The nose of a sprayer's hood needs an upright wall round the engine, under a faceted steel top.

Origin: on the ground at the machine's centre; the nose is toward −y.
- The wall's outside is at x ±623 and y −972, with corners of 240 radius. It ends at y −481.5 on both sides.
- At the nose it stands on a frame rail, whose top is at z 580. Along the sides the rail is 1.6 mm outside the wall. The rails meet in square corners, and inside them a sheet wing lies at z 561, under the wall's round corners.
- The top's outer faces rise inward at 40 degrees from a crease at z 706, above the straight walls. The wall is welded under them.
- Cooling air for a 9.7 kW engine: at least 0.05 m² of openings, the same on both sides, none wider than 12 mm.
- Module bolts behind the wall at y −556, z 632, on both sides, need openings 86 wide.
- A latch bracket, 30 wide, is welded on at the middle of the nose, z 601 to 666. Side latches hook on riveted keepers at y −498, z 598.
- 100 a year, in rain and among branches.

Cooling decides how this wall looks. Slots of 88 × 10 mm keep twigs out, and I need many: 67 of them, at 858 mm² each, open 0.0575 m². They stand in up to five rows round the nose, the corners and a little way along the sides. At the middle the four lowest are left out, for the latch bracket. The fourth would begin at z 664, so the bracket would lap over its edge by 1.5 mm, and a weld there would burn the sheet away.

The wall is one strip of 1.5 mm DC01, laser-cut flat and then rolled to the 240 mm corners. Pressed corners would need a tool, which 100 a year can't pay for.

The top edge isn't straight. Along the sides and the nose the wall is 125 mm high, but a round corner lies further in under the slopes, so there it rises to z 764. The laser cuts that curve, so that the edge meets the top for welding.

The lower edge isn't straight either. At the corners the wall leaves the rails, and a straight edge would hang 19 mm above the wing, so twigs would get in under it, where 12 mm is the limit. So this edge comes down to z 570 from 23 to 75 degrees round each corner, counted from the nose. That leaves 9 mm, and beyond those angles the rail is within 12 mm of the wall.

Each side has an 86 mm window for the module's bolt, and two 4.2 mm rivet holes for the keeper.

CAD program (CadQuery, mm):

```python
"""Front skirt."""

from math import cos, radians, sin
import cadquery as cq

HOOD_T = 1.52
RAIL_TOP = 580
CORNER_LOW, CORNER_TURN = 570, (23, 75)  # the lower edge round a corner, and where it begins and ends, in degrees from the nose
HOOD_X, HOOD_Y, HOOD_R, DECK_Z, CREASE_Z, SLOPE = 623, 972, 240, 820, 706, 40
SEAMS, SEAM_GAP = (-480, 145, 522), 3
WINDOW_Y, WINDOW_W, WINDOW_DOWN, WINDOW_R = (-556, -172, 246, 630), 86, 109, 16
VENT, VENT_PITCH, VENT_Z = (88, 10), 110, (600, 623, 646, 669, 692)
LOUVRE_Y = (-565, -660, -755)
LATCH_Z = 598
LATCH_BACK = 13
KEEPER_HOLES = (31, 7)
RIVET_HOLE = 4.2

LEAN, RISE = sin(radians(SLOPE)), cos(radians(SLOPE))
SIDE_SLOPE = cq.Plane((HOOD_X, 0, CREASE_Z), (0, 1, 0), (LEAN, 0, RISE))
NOSE_SLOPE = cq.Plane((0, -HOOD_Y, CREASE_Z), (1, 0, 0), (0, -LEAN, RISE))
CORNER_X, CORNER_Y = HOOD_X - HOOD_R, HOOD_Y - HOOD_R


def on_corner(r, turn):
    """The point of the corner at radius r, turn degrees from the nose."""
    return (CORNER_X + r * sin(radians(turn)), -CORNER_Y - r * cos(radians(turn)))


# The room inside the hood's upright walls, one half of it
seam = SEAMS[0] - SEAM_GAP / 2
inner_r = HOOD_R - HOOD_T
room = (
    cq.Workplane("XY", origin=(0, 0, RAIL_TOP))
    .moveTo(0, -HOOD_Y + HOOD_T)
    .lineTo(CORNER_X, -HOOD_Y + HOOD_T)
    .threePointArc(on_corner(inner_r, 45), (HOOD_X - HOOD_T, -CORNER_Y))
    .lineTo(HOOD_X - HOOD_T, seam)
    .lineTo(0, seam)
    .close()
    .extrude(DECK_Z - RAIL_TOP)
)
for roof in (SIDE_SLOPE, NOSE_SLOPE):
    room = room.cut(cq.Workplane(roof).workplane(offset=-HOOD_T - 0.1).rect(3000, 3000).extrude(300))


def is_wall(face):
    """Upright, and facing the nose or the side."""
    n = face.normalAt()
    return abs(n.z) < 1e-6 and n.x - n.y > 0.5


# The rolled wall under the front hood; its top edge follows the slopes
skins = [face.thicken(HOOD_T) for face in room.faces().filter(is_wall).vals()]
wall = cq.Workplane(obj=skins[0].fuse(*skins[1:]))

# keeps twigs out over the wing
start, stop = CORNER_TURN
middle = (start + stop) / 2
lip = (
    cq.Workplane("XY", origin=(0, 0, CORNER_LOW))
    .moveTo(*on_corner(HOOD_R, start))
    .threePointArc(on_corner(HOOD_R, middle), on_corner(HOOD_R, stop))
    .lineTo(*on_corner(inner_r, stop))
    .threePointArc(on_corner(inner_r, middle), on_corner(inner_r, start))
    .close()
    .extrude(RAIL_TOP - CORNER_LOW)
)
wall = wall.union(lip)

# window, open at the top edge
window = (
    cq.Workplane("YZ", origin=(HOOD_X, 0, CREASE_Z))
    .center(WINDOW_Y[0], (30 - WINDOW_DOWN) / 2)
    .rect(WINDOW_W, WINDOW_DOWN + 30)
    .extrude(4, both=True)
    .edges("|X")
    .fillet(WINDOW_R)
)
wall = wall.cut(window)

# rivet holes of the latch keeper
keeper_y = SEAMS[0] + LATCH_BACK - KEEPER_HOLES[0]
keeper = (
    cq.Workplane("YZ", origin=(HOOD_X, keeper_y, LATCH_Z))
    .pushPoints([(0, side * KEEPER_HOLES[1]) for side in (-1, 1)])
    .circle(RIVET_HOLE / 2)
    .extrude(3, both=True)
)
wall = wall.cut(keeper)

nose = cq.Plane((0, -HOOD_Y, 0), (1, 0, 0), (0, -1, 0))
vents = [(nose, [(k * VENT_PITCH, z) for k in range(4) for z in (VENT_Z if k else VENT_Z[4:])])]  # the latch bracket is at the middle
for turn, rows in ((19, VENT_Z), (44, VENT_Z), (69, VENT_Z[:4])):
    out = (sin(radians(turn)), -cos(radians(turn)), 0)
    plane = cq.Plane((*on_corner(HOOD_R, turn), 0), (-out[1], out[0], 0), out)
    vents.append((plane, [(0, z) for z in rows]))
flank = cq.Plane((HOOD_X, LOUVRE_Y[1] - 5, 0), (0, 1, 0), (1, 0, 0))
vents.append((flank, [(0, z) for z in VENT_Z[:4]]))
for plane, spots in vents:
    wall = wall.cut(cq.Workplane(plane).pushPoints(spots).slot2D(*VENT).extrude(10, both=True))

result = wall.union(wall.mirror("YZ"))
```
